This is the table-side wall of the welded box leg that drives a measuring machine's bridge. Datum: guide centre line (x), leg middle (y), table surface (z); the table lies toward −x.

- **Top:** a plate and two ribs end at x = −97. The wall must reach z = 925.
- **Bottom:** a 12 mm floor plate at z = 76 to 88 and two bulkheads at y = ±252, from z = −12 to 76, end at x = −153.
- **Front and rear:** flat sheets cover the wall's edges down to z = 76. Their inner faces run from y = −111 and 165 at z = 925 to y = −287 and 291 at z = 204, and on at the same slopes.
- **Inside, low down:** a saddle reaches x = −148 up to z = 44.
- **Outside, low down:** the table ends at x = −207, and from there to the guide the stone lies at z = −90. At either end stop the wall's lower corners pass inside sheet covers, whose inner faces lie at x = −158.

Above z = 204 the wall may not pass x = −100, so that parts clear it. The leg carries about 1 kN down and 0.6 kN along y. One per machine.

The wall has to be narrow where parts pass and wide where the saddle sits. One sheet does both with two opposite bends of about 44°. It runs upright at x = −100 down to z = 204, slopes out to x = −156 at z = 146, then drops straight to z = −12. With 3 mm sheet, the skirt's inside lies at −153, 5 mm clear of the saddle, and its outside is 2 mm clear of the end covers.

Strength doesn't set the thickness. If this wall takes half of the 0.6 kN, the shear at its narrow top is 300 / (276 × 3) = 0.4 MPa. Stiffness comes from the closed box and from the wall's length, which grows from 276 mm at the top to 578 mm at the knee.

S235 is laser-cut and folded, then welded. Folding saves two long seams that would pull the leg out of shape. The end edges follow the front and rear sheets, which lap over them. Cut edges are broken by 0.3 mm. No part is screwed to this wall and no cable or tube passes through it, so it has no holes.

The part in CadQuery (millimetres):

```python
"""Leg inner side."""

import math
import cadquery as cq

OPENING = 925
EDGE_BREAK = 0.3  # on the cut edges of large panels that a hand meets
LEG_HALF, SKIRT_HALF, LEG_T = 100, 156, 3
LEG_FRONT, LEG_REAR = (-114, -290), (168, 294)  # at the top and at the knee
KNEE_Z, SKIRT_SHOULDER_Z, SOLE_Z, SKIRT_END_Z = 204, 146, 76, -12

SLOPE = math.atan2(SKIRT_HALF - LEG_HALF, KNEE_Z - SKIRT_SHOULDER_Z)  # of the panel between leg and skirt
KNEE_BACK = LEG_T * math.tan(SLOPE / 2)  # from the sharp corner to the start of the bend
SHOULDER_BACK = 2 * LEG_T * math.tan(SLOPE / 2)


def leg_y(edge, z):
    """Where the leg's front or rear lies at a height."""
    return edge[0] + (edge[1] - edge[0]) * (OPENING - z) / (OPENING - KNEE_Z)


def leg_inside(edge, z):
    lean = math.atan2(edge[1] - edge[0], OPENING - KNEE_Z)
    return leg_y(edge, z) - math.copysign(LEG_T / math.cos(lean), lean)


def panel(section, into):
    """A flat panel from the (x, z) points of its outside face; below the sole its ends are upright."""
    front, rear = ([(x, leg_inside(edge, max(z, SOLE_Z)), z) for x, z in section] for edge in (LEG_FRONT, LEG_REAR))
    rim = cq.Wire.makePolygon(front + rear[::-1], close=True)
    return cq.Workplane(obj=cq.Solid.extrudeLinear(rim, [], cq.Vector(*into) * LEG_T))


def bend(x, z, centre_x, width_z):
    """A bend at a radius of LEG_T, from the panel edge at x and z, as wide as the leg is at width_z."""
    front, rear = leg_inside(LEG_FRONT, width_z), leg_inside(LEG_REAR, width_z)
    return (
        cq.Workplane("XY", origin=(centre_x, 0, z))
        .moveTo(x + LEG_T / 2 - centre_x, (front + rear) / 2)
        .rect(LEG_T, rear - front)
        .revolve(math.degrees(SLOPE), (0, 0), (0, 1))
    )


def break_rim(side, t):
    """Chamfers the outline of a folded sheet on both sides, from bend to bend."""
    skins = [face for face in side.faces("%PLANE").vals() if face.Area() > t * face.outerWire().Length()]
    bends = side.faces("%CYLINDER").edges().vals()
    wedges = []
    for skin in skins:
        for edge in skin.outerWire().Edges():
            if edge.Length() <= 2 * t or any(edge.isSame(other) for other in bends):
                continue
            start = edge.startPoint()
            along = edge.endPoint() - start
            down = skin.normalAt() * -EDGE_BREAK
            inward = down.cross(along.normalized())
            if inward.dot(skin.Center() - edge.Center()) < 0:
                inward = inward * -1
            profile = cq.Wire.makePolygon([start, start + inward, start + down], close=True)
            wedges.append(cq.Solid.extrudeLinear(profile, [], along))
    return cq.Workplane(obj=side.val().cut(*wedges).clean())


def make_leg_inner_side():
    sin, cos = math.sin(SLOPE), math.cos(SLOPE)
    knee_top, skirt_top = KNEE_Z + KNEE_BACK, SKIRT_SHOULDER_Z - SHOULDER_BACK
    slope_top = (-LEG_HALF - KNEE_BACK * sin, KNEE_Z - KNEE_BACK * cos)
    slope_end = (-SKIRT_HALF + SHOULDER_BACK * sin, SKIRT_SHOULDER_Z + SHOULDER_BACK * cos)

    leg = panel([(-LEG_HALF, OPENING), (-LEG_HALF, knee_top)], (1, 0, 0))
    slope = panel([slope_top, slope_end], (cos, 0, -sin))
    skirt = panel([(-SKIRT_HALF, z) for z in (skirt_top, SOLE_Z, SKIRT_END_Z)], (1, 0, 0))
    knee = bend(-LEG_HALF, knee_top, -LEG_HALF - LEG_T, knee_top)
    shoulder = bend(-SKIRT_HALF, skirt_top, -SKIRT_HALF + 2 * LEG_T, slope_end[1])

    side = leg.union(knee, tol=1e-4).union(slope, tol=1e-4).union(shoulder, tol=1e-4).union(skirt, tol=1e-4)
    return break_rim(side, LEG_T)


result = make_leg_inner_side()
```
